Two quadcopter arms meet side by side on the lower deck. This part holds their roots down from above.

- Datum: craft's centre, x outward along the body, y across, z = 0 on the arms' upper face. Sizes in mm.
- Each arm is 10.5 wide; its motor axis is at (96.9, ±111.5), and its root ends 132 inward of that axis.
- M3 screws come up through the arms at (35.2, ±9.5), into 6 mm posts that stand on this part, and at (26.5, ±17.5), where they must find a thread. Motor leads cover that spot, so no spanner reaches it.
- Load: 22 N upward at each motor.
- A circuit board starts at z = 1.4. It reaches x = 21, and x = 26.5 within y = ±8. Another unit starts at x = 44.75.
- 6,000 a year.

Thrust levers each arm up against this plate's outer edge, 111 mm from the motor axis, while the root's end pushes down 21 mm farther in. The edge takes 22 × 132 / 21 = 138 N.

About 6.7 mm inward is the line through the two screws, where some 16 mm of width is left beside the holes. At 2 mm thick that gives 138 × 6.7 / (16 × 2² / 6) = 87 MPa, well below yield for 6061-T6. This alloy is also soft enough for press nuts, which give the thread that no spanner can reach. Their holes are 4.2 mm; the post screws get 3.2 mm.

The plate is routed from sheet. Two ears reach in over the arm screws, and between them the edge steps back to x = 28, so the board's tab stays about 1 mm clear. One plate covers both roots, which ties the pair together.

The part in CadQuery (millimetres):

```python
"""Clamp plate."""

import cadquery as cq

CLAMP_T = 2
MID_POST = (35.2, 9.5)
ARM_NUT = (26.5, 17.5)
M3_HOLE = 3.2
PRESS_NUT_HOLE = 4.2
EAR = [(22.5, 12.5, 3), (22, 19.5, 3), (25.5, 23, 3), (31, 22.5, 3)]
CLAMP_FRONT, CLAMP_BACK = [(28, 8, 2)], [(41, 13, 3), (41, 5, 3), (38.5, 0, 3)]


def flip(corners, sx=1, sy=-1):
    return [(sx * c[0], sy * c[1], *c[2:]) for c in corners]


def both_sides(half):
    """One half's corners, and their mirror image across the centre line."""
    return list(half) + flip([c for c in reversed(half) if c[1] != 0])


def pair(spot):
    return [spot, *flip([spot])]


corners = both_sides(CLAMP_FRONT + EAR + CLAMP_BACK)

plate = (
    cq.Workplane("XY")
    .polyline([(x, y) for x, y, r in corners])
    .close()
    .pushPoints(pair(MID_POST))
    .circle(M3_HOLE / 2)
    .pushPoints(pair(ARM_NUT))
    .circle(PRESS_NUT_HOLE / 2)
    .extrude(CLAMP_T)
)
for x, y, r in corners:
    corner = cq.selectors.NearestToPointSelector((x, y, CLAMP_T / 2))
    plate = plate.edges("|Z").edges(corner).fillet(r)

result = plate
```
